Inside the handle of a kitchen slicer, something has to join a flat steel tang to a thin steel tube. That is this part. Measure from the handle's inner end.

The tang is 10 mm wide, 1.2 mm thick and 42 mm long, with 3.4 mm holes at 11 and 35 mm. The tube is 16 mm outside and 14.8 mm in the bore; it starts at 3 mm and runs to 74 mm. After fitting, it gets two dimples on the side of the blade's edge, at 11.5 and 32.5 mm. They stand 0.8 mm into the bore with a 2.6 mm radius.

The hand presses across the handle with up to 45 N, centred at 37.5 mm, and may tug lengthwise with 50 N. The first 3 mm stay visible and should show the range's pale green. Expect hot water, detergent and contact with food. We build 50,000 slicers a year, one core in each.

Polypropylene stands hot washing, suits food contact and takes the colour. Injection-moulding it round the tang leaves no joint to work loose: the plastic runs through both holes and keys itself there.

A solid plug would shrink unevenly, so the core is a 3.6 mm spine round the tang with six 2 mm ribs at 7 mm pitch. They reach to 44 mm, so the hand's centre at 37.5 mm lies over them. With a short spigot behind the collar they measure 14.9 mm, a 0.1 mm press fit in the tube. A 0.6 mm chamfer at the tip starts the tube.

That fit will relax in hot water, so the spine has two notches for the dimples. Each lies midway between two ribs, which back the tube's wall while it is dimpled.

The mould parts in the tang's plane. The ribs have 0.5 degrees of draft and the notches run along the pull, so no slides are needed. The collar is 16 mm across, flush with the tube.

The part in CadQuery (millimetres):

```python
"""Handle core. Collar and ribbed plug, moulded round the tang; the collar's face is at x = 0."""

import math

import cadquery as cq

BLADE_T = 1.2
BLADE_H = 10
BLADE_CORNER, BLADE_HOLE = 4, 3.4  # radius of the tang's end corners, diameter of its holes
TANG_L, KEY_HOLES = 42, (11, 35)  # the handle's core flows through the holes
HANDLE_D = 16
COLLAR_L = 3
COLLAR_R = 0.6
TUBE_WALL = 0.6
RIBS, RIB_PITCH, RIB_T, RIB_ROOT_R, SPINE_T = 6, 7, 2, 0.6, 3.6
SPIGOT_L, DRAFT, LEAD_IN, INTERFERENCE = 1, 0.5, 0.6, 0.1
BORE = HANDLE_D - 2 * TUBE_WALL
PLUG_R, CORE_L = (BORE + INTERFERENCE) / 2, TANG_L + RIB_T
DIMPLE_R, DIMPLE_DEPTH, DIMPLE_GAPS = 2, 0.8, (1, 4)  # staked into the tube's underside, between ribs counted from the tip
DIMPLE_Y = DIMPLE_DEPTH - DIMPLE_R - HANDLE_D / 2
DIMPLES = [CORE_L - RIB_T / 2 - (n + 0.5) * RIB_PITCH for n in DIMPLE_GAPS]

head = COLLAR_L + SPIGOT_L
discs = [(head / 2, head), *[(CORE_L - RIB_T / 2 - n * RIB_PITCH, RIB_T) for n in range(RIBS)]]

tang = (
    cq.Workplane("XY")
    .box(2 * TANG_L, BLADE_H, BLADE_T)
    .edges("|Z")
    .fillet(BLADE_CORNER)
    .cut(
        cq.Workplane("XY", origin=(0, 0, -BLADE_T))
        .pushPoints([(x, 0) for x in KEY_HOLES])
        .circle(BLADE_HOLE / 2)
        .extrude(2 * BLADE_T)
    )
)

comb = cq.Workplane("XZ", origin=(0, HANDLE_D, 0))
for x, width in discs:
    root = width / 2
    tip = root - HANDLE_D * math.tan(math.radians(DRAFT))
    comb = comb.polyline([
        (x - root, 0), (x - tip, HANDLE_D), (x + tip, HANDLE_D),
        (x + root, 0), (x + tip, -HANDLE_D), (x - tip, -HANDLE_D),
    ]).close()
comb = comb.extrude(2 * HANDLE_D)

spine = cq.Workplane("XY", origin=(head / 2, 0, 0)).box(
    CORE_L - (head + RIB_T) / 2, 2 * HANDLE_D, SPINE_T, centered=(False, True, True)
)
comb = (
    comb.union(spine)
    .edges("|Y")
    .filter(lambda e: abs(abs(e.Center().z) - SPINE_T / 2) < 1e-3)
    .fillet(RIB_ROOT_R)
)

outline = (
    cq.Workplane("XY")
    .polyline([
        (0, 0), (CORE_L, 0), (CORE_L, PLUG_R - LEAD_IN), (CORE_L - LEAD_IN, PLUG_R), (COLLAR_L, PLUG_R),
        (COLLAR_L, HANDLE_D / 2), (0, HANDLE_D / 2),
    ])
    .close()
    .revolve(360, (0, 0, 0), (1, 0, 0))
    .edges("<X")
    .fillet(COLLAR_R)
)

# notches in the spine for the tube's dimples
notches = (
    cq.Workplane("XY", origin=(0, 0, -HANDLE_D / 2))
    .pushPoints([(x, DIMPLE_Y) for x in DIMPLES])
    .circle(DIMPLE_R + TUBE_WALL)
    .extrude(HANDLE_D)
)

result = comb.intersect(outline).cut(notches).cut(tang)
```
